A guided tug narrows between its middle bay and each end. A wall closes each of these four corners and ties the bulkheads together. Taking the left rear corner, with x from the tug's middle, y from mid-length and z from the ground:

- Follow the body's outer line, through (252.5, 280), (165, 390), (165, 520) and (252.5, 630).
- Start at the bay bulkhead's rear face, y = 282, within x = 214, where a side cover ends.
- End on the end bulkhead's side edge: x = 244, y 654 to 660.
- Enclose the floor plate, z 25 to 31, and stay below the cover's skirt at z = 179.
- Hold the outer edge of a castor shelf at z 100 to 108, from y = 540 rearward, with up to 310 N on it. Straight webs elsewhere take the lengthwise loads.
- 240 a year for all corners, used indoors.

Four corners in two hands could mean two different parts. I avoid that by making the wall alike above and below its middle: plain edges at z = 25 and 176, and no holes. Turned over, it fits the opposite side, so the shop cuts and folds one part 240 times.

It is 3 mm S235, laser cut and folded on the brake. All four bends are 38.5° with a 3 mm inner radius, so one tool setting does them all. Short straight ends beyond the slants help the fit-up. One butts against the bay bulkhead at x = 209; the other, with its outer face at x = 247, laps the end bulkhead's edge at 244.

The castor load is small for this sheet: 310 N over 100 mm of shelf seam is about 1 MPa. The lower edge lies flush with the floor's underside, and the upper one stays 3 mm below the skirt.

CAD program (build123d, mm):

```python
"""Waist wall, drawn for the left rear corner. Alike above and below its middle, so that it serves all four corners.

z = 0 is its middle, 100.5 above the ground; x and y are the tug's.
"""

from build123d import *

SHEET = 3
WEB = 4
PLATE = 6
HALF_W = 252.5
HEAD_Y, BAY_Y = 630, 280  # where the head's and the bay's full width ends
WAIST_X, SLANT = 165, 110  # half width of a waist; length of each slant that leads to it
FLARE = SLANT / (HALF_W - WAIST_X)
GROUND = 25
WALL_TOP = 176
BULKHEAD_Y, END_Y = 278, 654  # inner faces of the bay's and the ends' bulkheads
BAY_FLANGE_X = 209
HEAD_FLANGE_X = 247
END_FACE = END_Y + PLATE
BAY_FACE = BULKHEAD_Y + WEB


def outline(corners, mode=Mode.ADD):
    corners = [tuple(c)[:2] for c in corners]
    area = sum(a[0] * b[1] - a[1] * b[0] for a, b in zip(corners, corners[1:] + corners[:1]))
    Polygon(*(corners if area > 0 else corners[::-1]), align=None, mode=mode)


def corner(builder, *places):
    return [builder.vertices().sort_by_distance(Vector(*p))[0] for p in places]


def beside(points, distance):
    """The line that runs at a distance to the left of points."""
    points = [Vector(*p) for p in points]
    lefts = [(b - a).normalized().rotate(Axis.Z, 90) for a, b in zip(points, points[1:])]
    mitres = [lefts[0], *((a + b) / (1 + a.dot(b)) for a, b in zip(lefts, lefts[1:])), lefts[-1]]
    return [(p.X + m.X * distance, p.Y + m.Y * distance) for p, m in zip(points, mitres)]


def folded(points, thick, radii=None):
    """Section of a sheet that is folded at the corners of points and lies to their left; the inner radii are one thickness unless given."""
    back = beside(points, thick)
    with BuildSketch() as section:
        outline([*points, *back[::-1]])
        for k, radius in enumerate(radii or [thick] * (len(points) - 2), 1):
            a, b, c = (Vector(*p) for p in points[k - 1:k + 2])
            inner, outer = (back[k], points[k]) if (b - a).cross(c - b).Z > 0 else (points[k], back[k])
            fillet(corner(section, inner), radius)
            fillet(corner(section, outer), radius + thick)
    return section.sketch


def bay_slant(x):
    return x, BAY_Y + (HALF_W - x) * FLARE


def head_slant(x):
    return x, HEAD_Y - (HALF_W - x) * FLARE


WALL_LINE = [(BAY_FLANGE_X, BAY_FACE), bay_slant(BAY_FLANGE_X), bay_slant(WAIST_X), head_slant(WAIST_X), head_slant(HEAD_FLANGE_X), (HEAD_FLANGE_X, END_FACE)]

with BuildPart() as wall:
    with BuildSketch():
        add(folded(WALL_LINE, SHEET))
    extrude(amount=(WALL_TOP - GROUND) / 2, both=True)

result = wall.part
```
